A heat press closes through a linkage held between two upright plates; design that plate, 4,000 a year. From the arm's pivot (x forward, z up), it carries the lever's pivot at (23, 139), both on 11.95 mm shoulders, a 10 mm gas-spring pin at (43, -156) and two M3 screws at (10, 44) and (18, 67). Its outer face meets a base tube that runs forward from x = -106 between z = -215 and -165. A flat plate for the control box meets its back edge on a line through (-33, -22) that leans 14° forward; the box hangs behind that plate, with its underside at z = -21. A small buffer ledge meets its inner face near (38, 111). Between the tube's face and the turning hubs there is 5.7 mm. At full clamp force the lever's pivot pushes 4.5 kN backward and up at 28°, and the arm's pivot pulls 4 kN forward.

The two pivots pull in opposite directions, so the plate bends hardest between them. I make it 5 mm thick, which leaves 0.7 mm beside the hubs. At the waist it is about 62 mm wide, and 4 kN acting 123 mm higher up, with the upward pull, gives about 170 MPa. S355 leaves a factor of 2.1 there; S235 would leave 1.4.

Bearing in the 12 mm holes is 4,500 / (12 x 5) = 75 MPa. Behind the lever's pivot about 10 mm of steel remains in the direction of the push.

The foot widens to 160 mm for a long weld on the tube. The back edge follows the 14° slope, with a step below it.

The outline is laser cut. The pivot holes of both plates are reamed in line after welding, since weld distortion would otherwise leave the shoulders binding.

The part in FreeCAD (millimetres):

```python
"""Column plate, from the side: x runs forward and y up (the brief's z), and the arm's pivot is at (-332, 252)."""

from math import atan2, cos, degrees, dist, radians, sin

import FreeCAD as App
import Part
from FreeCAD import Vector

PLATE = 5
PIN_BORE = 10.2
PIVOT_BORE = 12
CLEAR = {3: 3.4, 4: 4.5, 6: 6.6, 8: 9}
FOOT_H = 12
CROSS = (50, 25)
SPINE = (30, 50)
SPINE_X = (-438, 156)
CROSS_TOP = FOOT_H + CROSS[1]
SPINE_TOP = CROSS_TOP + SPINE[1]
COLUMN_FRONT, COLUMN_TOP, COLUMN_STEP_X = -278, 403, -402
STEP_DROP, STEP_R = 8, 8  # under the control box
COLUMN_WAIST = [(COLUMN_FRONT, 203), (-295, 268), (COLUMN_FRONT, 345)]
ARM_PIVOT = (-332, 252)
LEVER_PIVOT = (-309, 391)


def polar(start, length, angle):
    return start[0] + length * cos(radians(angle)), start[1] + length * sin(radians(angle))


def heading(start, end):
    return degrees(atan2(end[1] - start[1], end[0] - start[0]))


def meet(a, angle_a, b, angle_b):
    """Where the line through a meets the line through b."""
    return polar(a, dist(a, b) * sin(radians(angle_b - heading(a, b))) / sin(radians(angle_b - angle_a)), angle_a)


def fillet_corners(shape, corners, radius):
    middles = [Vector(x, y, PLATE / 2) for x, y in corners]
    edges = [e for e in shape.Edges if any(e.CenterOfMass.distanceToPoint(m) < 0.01 for m in middles)]
    return shape.makeFillet(radius, edges)


GAS_FOOT = (-289, 96)
SWITCH_HOLES = [(-322, 296), (-314, 319)]
BOX_AT = (-371, 231)
BOX_LEAN = 14
MOUNT_T = 6

seat = polar(BOX_AT, MOUNT_T, -BOX_LEAN)  # the box plate lies on this slope
step_z = BOX_AT[1] - STEP_DROP
step, top = (meet(seat, 90 - BOX_LEAN, (0, z), 0) for z in (step_z, COLUMN_TOP))
outline = [
    (SPINE_X[0], CROSS_TOP), (COLUMN_FRONT, CROSS_TOP), *COLUMN_WAIST, (COLUMN_FRONT, COLUMN_TOP), top, step,
    (COLUMN_STEP_X, step_z), (SPINE_X[0], SPINE_TOP),
]
wire = Part.makePolygon([Vector(x, y, 0) for x, y in outline + outline[:1]])
plate = Part.Face(wire).extrude(Vector(0, 0, PLATE))
plate = fillet_corners(plate, COLUMN_WAIST, 60)
plate = fillet_corners(plate, [(COLUMN_FRONT, COLUMN_TOP)], 9)
plate = fillet_corners(plate, [step], STEP_R)
for places, d in (([ARM_PIVOT, LEVER_PIVOT], PIVOT_BORE), ([GAS_FOOT], PIN_BORE), (SWITCH_HOLES, CLEAR[3])):
    for x, y in places:
        plate = plate.cut(Part.makeCylinder(d / 2, PLATE, Vector(x, y, 0)))

result = plate
Part.show(result)
```
